The plastic nose of a street sweeper needs a fixing point inside its right-hand corner, 1,000 mm above the road. Your part joins the skin to a frame post. 100 a year.

The post is a 30 mm square steel tube with 3 mm walls. Its front wall has a 7 mm hole on the post's centre, and a screwdriver reaches it from behind through a larger hole.

The skin is 5 mm ASA. Measured from the post's centre and front face, its inner side is about 74 mm outboard at the face and 42 mm outboard 60 mm further forward. It curves between, and leans inward by 5 to 9 mm over 60 mm of height. No fixing may show outside.

Allow for somebody leaning on the nose: 300 N along the screw. It gets hot in the sun.

One face has to follow a skin that curves and leans, and the other has to sit flat on a post. At 100 a year a mould for that makes no sense, so the block is printed. ASA is the skin's own material: it bonds well, and both grow alike in the sun.

The block is 60 mm high and up to 60 mm deep from the post's face. Its outboard side is cut to the skin's inner surface, which gives the glue a broad area and leaves the outside clean.

It reaches 14 mm inboard of the post's centre, so there is plastic all round the screw. A 5 mm hole, 36 mm deep, takes a 6.3 mm tapping screw. A 32 mm screw goes in by 29 mm after the post's wall; the last 5 mm are its point, so 24 mm hold. Somebody who leans on the nose pushes at the skin, about 60 mm outboard of the screw, and the block tips on the post about 10 mm outboard, where the tube's rounded corner begins. If the skin gives no help, the screw is pulled with 300 × (60 − 10) / 10 = 1,500 N. The thread's cylinder, π × 6.3 × 24 = 475 mm², then sees about 3.2 MPa. Printed ASA that is hot from the sun still bears roughly 10 MPa in shear, so it holds.

CAD program (build123d, mm):

```python
"""Right high nose block, drawn where it sits in the sweeper: x forward, y left, z up from the road.

The post's front face is at x = 1005 and its centre at y = -360.
"""

import math
from functools import cache
from build123d import *

HALF = 485  # half of the shell's width
WALL = 5
SKIRT_Z = 108
WAIST_Z = 472
TAPER_X = 430
FRONT_R = 2500
NOSE_ROWS = ((WAIST_Z, 1205, HALF, 205), (1420, 1085, 390, 125))  # height, front, half width at the corner, corner radius
LIGHT = (30, 30, 3)
FRONT_POST = (990, 360)
NOSE_BLOCK_Z = (690, 1000)
BLOCK_H = 60
UP = (Align.CENTER, Align.CENTER, Align.MIN)


def outline(points):
    """A polygon; a third number rounds that corner."""
    area = sum(a[0] * b[1] - b[0] * a[1] for a, b in zip(points, [*points[1:], points[0]]))
    with BuildSketch() as sketch:
        Polygon(*[p[:2] for p in (points if area > 0 else points[::-1])], align=None)
        for p in points:
            if len(p) > 2 and p[2]:
                fillet(sketch.vertices().sort_by_distance((*p[:2], 0))[0], p[2])
    return sketch.sketch


def frame(x0, x1, y0, y1, r=0):
    return [(x0, y0, r), (x1, y0, r), (x1, y1, r), (x0, y1, r)]


def drilled(shape, holes):
    """The shape less round holes (point, direction, d, depth)."""
    with BuildPart() as part:
        add(shape)
        for at, along, d, depth in holes:
            with Locations(Plane(at, z_dir=along)):
                Cylinder(d / 2, depth, align=UP, mode=Mode.SUBTRACT)
    return part.part


def nose_plan(row, inset):
    """The shell's section ahead of the straight flanks."""
    _, front, half, corner = row
    x = front - FRONT_R + math.sqrt(FRONT_R**2 - half**2) - inset * (half == HALF or 0.77)
    y = half - inset * (half == HALF or 0.8)
    with BuildSketch() as plan:
        with BuildLine():
            for s in (-1, 1):
                if half == HALF:
                    Line((TAPER_X, s * y), (x, s * y))
                else:
                    TangentArc((TAPER_X, s * (HALF - inset)), (x, s * y), tangent=(1, 0))
            ThreePointArc((x, -y), (front - inset, 0), (x, y))
            Line((TAPER_X, inset - HALF), (TAPER_X, HALF - inset))
        make_face()
        fillet(plan.vertices().group_by(Axis.X)[-1], corner - inset)
    return plan.sketch


@cache
def nose_body(inset=0):
    """The front of the shell as a solid: upright to the waist, then leaning in."""
    with BuildPart() as body:
        for row in NOSE_ROWS:
            with BuildSketch(Plane.XY.offset(row[0])):
                add(nose_plan(row, inset))
        loft(ruled=True)
        with BuildSketch(Plane.XY.offset(WAIST_Z)):
            add(nose_plan(NOSE_ROWS[0], inset))
        extrude(amount=SKIRT_Z - 30 - WAIST_Z)
    return body.part


z = NOSE_BLOCK_Z[1]

x, y = FRONT_POST[0] + LIGHT[0] / 2, -FRONT_POST[1]
with BuildPart() as block:
    with BuildSketch(Plane.XY.offset(z)):
        add(outline(frame(x, x + BLOCK_H, -HALF, y + 14)))
    extrude(amount=BLOCK_H / 2, both=True)
    add(nose_body(WALL), mode=Mode.INTERSECT)

result = drilled(block.part, [((x, y, z), (1, 0, 0), 5, 36)])
```
